A laboratory freezer's cold room, as cold as -30 °C, needs its two side walls and its back, which are wiped with detergent and 70% ethanol and have foam poured behind them. Measured from the middle, the front edge and the floor, the room faces lie at ±644 mm and 685 mm back, between floor and ceiling sheets 1560 mm apart with 10.6 mm rear corner radii; door frames overlap the front edges by 10 mm on the room side, a 180 mm wide channel joins the back at its middle, and a 30 mm earth strap joins it from behind at 300 right, 780 up. Shelf uprights are held by M4 screws on each side at 55 and 585 back, 43, 693, 751 and 1401 up, and load each side with 1180 N; a 17.4 mm probe sleeve passes the back at 590 left, 780 up; 1,500 a year.

Ethanol, wash water and frost call for stainless steel 304, here 0.6 mm thick with foam to back it. One sheet for all three walls would be 2650 x 1560 mm when flat, 60 mm wider than the 1500 mm in which 0.6 mm stainless steel is commonly sold. So the walls are two laser-cut sheets of 1325 x 1560 mm with one bend each, butt-welded over their full height and ground flush up the middle of the back, where the channel covers the seam. The room thus has no upright seam in its rear corners to trap dirt. The bends have a 10 mm inside radius, which a cloth can follow and which matches the corners of floor and ceiling. The front edges stay plain, because the door frames overlap them.

The foam closes off the back of the sheet, so the upright screws cannot have loose nuts. Sixteen 6 mm holes take M4 rivet nuts, set before foaming. Eight of them share each side's load: 1180 / 8 = 148 N each, and 148 / (6 x 0.6) = 41 MPa of bearing pressure, which the thin sheet stands.

One 17.6 mm hole in the back passes the probe sleeve with 0.1 mm all round. The channel and the earth strap are welded on, so they need no holes.

The part in OpenSCAD (millimetres):

```openscad
// Liner walls. The brief's middle is at x = 0, its front edge at y = 105 and its floor at z = 220; y runs to the back.
// Two sheets with one bend each, butt-welded and ground flush at x = 0; drawn as welded.

$fn = 96;

WIDTH = 1427;
FACE = 80;
LINER = 0.6;
MID = 1000;
BREAKER_D = 25;
// inside of the liner
WALL = 644;
FRONT = FACE + BREAKER_D;
BACK = 790;
FLOOR = 220;
CEILING = 1780;
COVE = 10;
PORT_X = -590;
PORT_D = 17.6;
NUT_HOLE = 6;
UPRIGHT_SCREW = 325;
PITCH = 29.5;
UPRIGHT_YS = [160, 690];
UPRIGHT_ZS = [588, 588 + 24 * PITCH];
UPRIGHT_HOLES = [for (z = UPRIGHT_ZS, k = [-1, 1]) z + k * UPRIGHT_SCREW];
ALONG_X = [0, 90, 0];
ALONG_Y = [-90, 0, 0];
eps = 0.01;

module holes(d, places, along, length = 20) {
    for (p = places)
        translate(p)
            rotate(along)
                cylinder(d = d, h = length, center = true);
}

// Plan of the space inside the liner, grown by t at the sides and the back.
module plan(front, t = 0) {
    hull() {
        for (side = [-1, 1])
            translate([side * (WALL - COVE), BACK - COVE])
                circle(r = COVE + t);
        translate([-WALL - t, front])
            square([2 * (WALL + t), 1]);
    }
}

difference() {
    translate([0, 0, FLOOR])
        linear_extrude(height = CEILING - FLOOR)
            difference() {
                plan(FRONT, LINER);
                plan(FRONT - eps);
            }
    holes(NUT_HOLE, [for (y = UPRIGHT_YS, z = UPRIGHT_HOLES) [0, y, z]], ALONG_X, WIDTH);
    holes(PORT_D, [[PORT_X, BACK, MID]], ALONG_Y);
}
```
